Please design the foot of a chemical valve, 600 a year. It stands on a plate (z = 0) with tapped M6 holes at x, y = 19.5, −44 and −19.5, 44 mm from the valve's axis; x runs along the pipe.

The valve body is lowered in from above. Its flat underside, 70 mm across, rests at z = 23.9; on the inlet side (−x) a pocket 34 mm wide is cored out of it, from 38 to 67 mm diameter. It widens from 70 mm at z = 51.5 to 80 mm at 61.5, and 40 mm pipes leave along ±x at z = 44. It presses down with 3,400 N under its outer wall (61 to 70 mm diameter) and 1,870 N under a central standpipe (31 to 40 mm).

Six posts hold it down, on a 92 mm circle at 40, 90 and 140 degrees either side of x. They stand on 10 mm washers at z = 64 and each pulls up 880 N. M5 x 60 screws with 1 mm washers come from below and must reach z = 73. The pipes' threaded collars, 66 mm across, begin at x = ±43 and the tube nuts at x = ±49. Expect acid fumes and 65 °C.

The loads come in on two rings and leave at six posts, so the base is ribs and columns rather than a block. Glass-filled PP stands most acid fumes and moulds this in one shot; machining it would cost far more at 600 a year.

Two ring ribs, 3 mm wide, lie under the body's wall and standpipe. Below the inlet pocket the outer one bears only on its edge, for about a sixth of its turn. Spokes of 2.5 mm lead from them towards the posts. The underside is cored to leave 3 mm walls, which cool evenly; round the screw heads only 1.7 mm is left.

Each post stands on a column 64 mm high, 14 mm across at its foot. Its screw head sits in a pocket 14 mm deep, so the screw reaches z = 73 and squeezes the column; no thread is cut in plastic. The long screw holes are cored from both ends and meet at z = 32, where they are 5.5 mm wide.

The well and the pipe notches open upwards, so the body drops in and the mould needs no side cores. Draft is 0.6 degrees. Two forked feet have 6.6 mm slots for the M6 screws.

CAD program (CadQuery, mm):

```python
"""Base."""

import math
import cadquery as cq

PORT_Z = 44
COLUMN_Z = 64
BODY_Z = 23.9
DRAFT, EDGE = 0.6, 0.5
SLOPE = math.tan(math.radians(DRAFT))
M5_CLEAR = 5.5
POST_CIRCLE, CORNER_ANGLE = 92, 40
POST_ANGLES = [side + a for side in (0, 180) for a in (CORNER_ANGLE, 90, 180 - CORNER_ANGLE)]
POSTS = [(POST_CIRCLE / 2 * math.cos(math.radians(a)), POST_CIRCLE / 2 * math.sin(math.radians(a))) for a in POST_ANGLES]
PLINTH_H, CRADLE_D, CRADLE_H, COLUMN_D = 16, 77.5, 51, 14
BASE_WALL, BASE_RIB, HEAD_POCKET_D, HEAD_POCKET_H, WAIST_Z = 3, 2.5, 10.6, 14, 32
FOOT_X, FOOT_TIP, FOOT_W, FOOT_L = 19.5, 51, 14, 18
SLOT_W, SLOT_Y = 6.6, 44  # ISO 273 clearance for M6
BODY_D, BELLY_D, SHOULDER_Z, SHOULDER_H = 80, 70, 51.5, 10
PIPE_D = 40

corner_x, corner_y = POSTS[0]
well_r, notch_r = BELLY_D / 2 + 0.2, PIPE_D / 2 + 0.2
ring_radii = (BELLY_D / 2 - 1, PIPE_D / 2 - 0.5)

# the corner columns are joined by end walls, the middle ones by webs to the cradle
columns = (
    cq.Workplane("XY")
    .pushPoints([(-corner_x, 0), (corner_x, 0)])
    .slot2D(2 * corner_y + COLUMN_D, COLUMN_D, 90)
    .pushPoints([(0, 0)])
    .slot2D(POST_CIRCLE + COLUMN_D, COLUMN_D, 90)
    .extrude(COLUMN_Z, taper=DRAFT)
)

# forked feet
foot_sketch = (
    cq.Sketch()
    .push([(FOOT_X, FOOT_L / 2 - FOOT_TIP)])
    .rect(FOOT_W, FOOT_L)
    .reset()
    .vertices()
    .fillet(1)
    .reset()
    .push([(FOOT_X, -FOOT_TIP)])
    .slot(2 * (FOOT_TIP - SLOT_Y), SLOT_W, 90, mode="s")
    .reset()
    .clean()
)
foot = cq.Workplane("XY").placeSketch(foot_sketch).extrude(PLINTH_H, taper=DRAFT)

base = (
    cq.Workplane("XY")
    .polyline(POSTS)
    .close()
    .extrude(PLINTH_H, taper=DRAFT)
    .union(foot)
    .union(foot.rotate((0, 0, 0), (0, 0, 1), 180))
    .union(cq.Workplane("XY").circle(CRADLE_D / 2).extrude(CRADLE_H, taper=DRAFT))
    .union(columns)
)

# well for the body, drawn from its mouth and turned over
well_h = COLUMN_Z - PLINTH_H
well = (
    cq.Workplane("XY")
    .circle(well_r + SLOPE * well_h)
    .extrude(well_h, taper=DRAFT)
    .union(
        cq.Workplane("XY")
        .rect(2 * (corner_x - BASE_WALL) + COLUMN_D, 2 * corner_y - COLUMN_D)
        .extrude(well_h, taper=DRAFT)
    )
    .union(
        cq.Workplane("XY")
        .rect(COLUMN_D - 2 * BASE_WALL, POST_CIRCLE - COLUMN_D)
        .extrude(well_h, taper=DRAFT)
    )
    .rotate((0, 0, 0), (1, 0, 0), 180)
    .translate((0, 0, COLUMN_Z))
)
base = base.cut(well)

# room for the body's shoulder
shoulder = (
    cq.Workplane("XZ")
    .polyline([
        (0, SHOULDER_Z),
        (BELLY_D / 2 + EDGE, SHOULDER_Z),
        (BODY_D / 2 + EDGE, SHOULDER_Z + SHOULDER_H),
        (BODY_D / 2 + EDGE + 0.1, COLUMN_Z),
        (0, COLUMN_Z),
    ])
    .close()
    .revolve(360, (0, 0, 0), (0, 1, 0))
)
base = base.cut(shoulder)

# notches for the ports
notches = (
    cq.Workplane("YZ")
    .moveTo(notch_r, PORT_Z)
    .lineTo(notch_r + SLOPE * COLUMN_Z, PORT_Z + COLUMN_Z)
    .lineTo(-notch_r - SLOPE * COLUMN_Z, PORT_Z + COLUMN_Z)
    .lineTo(-notch_r, PORT_Z)
    .threePointArc((0, PORT_Z - notch_r), (notch_r, PORT_Z))
    .close()
    .extrude(POST_CIRCLE, both=True)
)
base = base.cut(notches)

# rings under the body's wall and under the seat, and a spoke to each column
rib_h = BODY_Z - PLINTH_H
for radius in ring_radii:
    ring = (
        cq.Workplane("XZ")
        .polyline([
            (radius - BASE_WALL, PLINTH_H),
            (radius, PLINTH_H),
            (radius - SLOPE * rib_h, BODY_Z),
            (radius - BASE_WALL + SLOPE * rib_h, BODY_Z),
        ])
        .close()
        .revolve(360, (0, 0, 0), (0, 1, 0))
    )
    base = base.union(ring)
for angle in POST_ANGLES[:3]:
    spoke = (
        cq.Workplane("XY", origin=(0, 0, PLINTH_H))
        .transformed(rotate=(0, 0, angle))
        .rect(CRADLE_D + 2, BASE_RIB)
        .extrude(rib_h, taper=DRAFT)
    )
    base = base.union(spoke)

# cored underside: half of the outline, inside the walls, and the same half turned about the centre
gable = math.radians((90 - CORNER_ANGLE) / 2)
apex_y = POST_CIRCLE / 2 - BASE_WALL / math.cos(gable)
wall_x, wall_y = corner_x + COLUMN_D / 2 - BASE_WALL, corner_y - BASE_WALL
gable_x = (apex_y - wall_y) / math.tan(gable)
foot_in, foot_out = FOOT_X - FOOT_W / 2 + BASE_WALL, FOOT_X + FOOT_W / 2 - BASE_WALL
foot_y = SLOT_Y - SLOT_W / 2 - BASE_WALL
half = [
    (wall_x, wall_y),
    (gable_x, wall_y),
    (0, apex_y),
    (-foot_in, apex_y - foot_in * math.tan(gable)),
    (-foot_in, foot_y),
    (-foot_out, foot_y),
    (-foot_out, apex_y - foot_out * math.tan(gable)),
    (-gable_x, wall_y),
    (-wall_x, wall_y),
]
core = cq.Sketch().polygon(half + [(-x, -y) for x, y in half] + half[:1])
for radius in ring_radii:
    core = core.face(cq.Sketch().circle(radius).circle(radius - BASE_WALL, mode="s"), mode="s")
for angle in POST_ANGLES[:3]:
    core = core.rect(CRADLE_D + 2, BASE_RIB, angle, mode="s")
core = core.push(POSTS).circle(COLUMN_D / 2, mode="s").reset().clean()
base = base.cut(cq.Workplane("XY").placeSketch(core).extrude(PLINTH_H - BASE_WALL, taper=DRAFT))

# pockets for the screws' heads and washers
base = base.cut(
    cq.Workplane("XY").pushPoints(POSTS).circle(HEAD_POCKET_D / 2).extrude(HEAD_POCKET_H, taper=DRAFT)
)

# screw holes, cored from both ends
screw_hole = (
    cq.Workplane("XZ")
    .polyline([
        (0, 0),
        (M5_CLEAR / 2 + SLOPE * WAIST_Z, 0),
        (M5_CLEAR / 2, WAIST_Z),
        (M5_CLEAR / 2 + SLOPE * (COLUMN_Z - WAIST_Z), COLUMN_Z),
        (0, COLUMN_Z),
    ])
    .close()
    .revolve(360, (0, 0, 0), (0, 1, 0))
)
for x, y in POSTS:
    base = base.cut(screw_hole.translate((x, y, 0)))

result = base
```
